A pool cleaner steers by letting water into one of two ports, then neither, then the other, under a valve that turns clockwise once in 168 seconds. The ports open in a flat face above the valve, on opposite sides of its axis, between radii of 7.5 and 20.5 mm and 36° and 28° wide; with both shut for over half the turn, 8 kPa of suction and a 1.4 N spring hold the valve against that face. From below, a 7 mm spindle with flats 5.4 mm apart reaches to 0.5 mm under the face, and the spring, 11.6 mm inside, stands on a seat 7.8 mm under it; grains up to 1 mm get in and must not jam the valve, because the gears behind it can deliver 1.3 N m at a stall and would strip. The yearly need is 100,000.

A flat disc with one notch gives the whole sequence. At 44 mm across it overlaps the ports by 1.5 mm outside. The notch is 32° wide, so each port opens and closes gradually, and both are shut for more than half the turn.

Suction on both ports, 203 mm² × 8 kPa, and the spring press with about 3 N. At a friction of 0.2 and a radius of 15 mm that takes 0.009 N m, far below what the gears give. Acetal slides wet on the face, and the sealing side lies wholly in one half of the mould, so no parting line crosses it.

The danger is a grain caught by the closing edge. That edge is a 30° ramp, 1.15 mm deep, and the 4 mm hub ends 1.5 mm above the spring's seat. The disc can therefore sink and ride over. The hub also centres the spring, and its long flatted bore keeps hold of the spindle.

The part in build123d (millimetres):

```python
"""Valve disc. Its face is at z = 0, and it turns clockwise. The notch opens one steering port, then neither, then the other.
The closing edge is a ramp, and the disc can give 1.5 on its spring, so that it rides over a grain instead of stripping the gears."""

import math
from build123d import *

DRAFT, FINE = 1, 0.6  # degrees: walls; ribs and bores
PLAY = 0.3  # between mouldings that pass each other
OUTPUT_D = 7
OUTPUT_FLATS = 5.4
VALVE_D = 44
VALVE_T = 2.3
VALVE_HUB_L = 4
VALVE_NOTCH = 32
VALVE_RAMP = 30
VALVE_SPRING_D = 13
VALVE_WIRE = 0.7
PORT_R = (7.5, 20.5)


def tan(degrees):
    return math.tan(math.radians(degrees))


def polar(r, degrees, about=(0, 0)):
    return about[0] + r * math.cos(math.radians(degrees)), about[1] + r * math.sin(math.radians(degrees))


def remove(*solids):
    add(list(solids), mode=Mode.SUBTRACT)


def outline(corners):
    """A face through corners (x, y) or (x, y, radius)."""
    face = Face(Wire.make_polygon([c[:2] for c in corners]))
    for x, y, r in (c for c in corners if len(c) > 2 and c[2] > 0):
        face = face.fillet_2d(r, [face.vertices().sort_by_distance((x, y, 0))[0]])
    return face if face.normal_at().Z > 0 else -face


def oblong(xs, ys, r=0):
    return outline([(xs[0], ys[0], r), (xs[1], ys[0], r), (xs[1], ys[1], r), (xs[0], ys[1], r)])


def about(middle, width):
    return middle - width / 2, middle + width / 2


def prism(sketch, z0, z1, draft=DRAFT):
    """The sketch at z0, drawn to z1; it narrows on the way by the draft."""
    face = sketch.faces()[0]
    face, way = face if face.normal_at().Z > 0 else -face, Vector(0, 0, abs(z1 - z0))
    solid = Solid.extrude_taper(face, way, draft) if draft else Solid.extrude(face, way)
    return (solid if (solid.center().Z > 0) == (z1 > z0) else solid.mirror(Plane.XY)).translate((0, 0, z0))


def post(at, d, z0, z1, draft=FINE):
    """A boss, pin or hole of diameter d at z0; it narrows toward z1 by the draft."""
    height, plane = abs(z1 - z0), Plane((*at, z0), x_dir=(3, 2, 0), z_dir=(0, 0, z1 - z0))
    return Solid.make_cone(d / 2, d / 2 - height * tan(draft), height, plane) if draft else Solid.make_cylinder(d / 2, height, plane)


def across(sketch, x0, x1):
    """A sketch in (y, z), drawn along x."""
    return Solid.extrude(Plane.YZ.offset(x0) * sketch.faces()[0], (x1 - x0, 0, 0))


def disc(r, at=(0, 0)):
    return Face(Wire.make_circle(r, Plane((*at, 0))))


def flatted(d, flats):
    """A round with two flats."""
    return (disc(d / 2) & oblong(about(0, 2 * d), about(0, flats))).faces()[0]


def sector(radii, middle, angle):
    """A piece of a ring, this many degrees wide about its middle."""
    inner, outer = ([polar(r, middle + k * angle / 2) for k in (-1, 0, 1)] for r in radii)
    return Face(Wire([Edge.make_three_point_arc(*outer), Edge.make_line(outer[2], inner[2]), Edge.make_three_point_arc(*inner[::-1]), Edge.make_line(inner[0], outer[0])]))


hub_z, rise = -VALVE_T - VALVE_HUB_L, VALVE_T / 2
ramp = outline([(-1, -rise), (0, -rise), (rise / tan(VALVE_RAMP), 0), (-1, 0)])
with BuildPart() as valve:
    with BuildSketch():
        Circle(VALVE_D / 2)
        add(sector((PORT_R[0] - 1, VALVE_D), 0, VALVE_NOTCH), mode=Mode.SUBTRACT)
    extrude(amount=-VALVE_T)
    remove(Rot(Z=VALVE_NOTCH / 2) * across(ramp, PORT_R[0] - 0.5, VALVE_D))
    add(post((0, 0), VALVE_SPRING_D - 2 * VALVE_WIRE - 0.6, -VALVE_T, hub_z, 3))
    remove(prism(flatted(OUTPUT_D + PLAY, OUTPUT_FLATS + PLAY), hub_z, 0, FINE), prism(flatted(OUTPUT_D + 1.3, OUTPUT_FLATS + 1.3), hub_z, hub_z + 0.6, 45))

result = valve.part
```
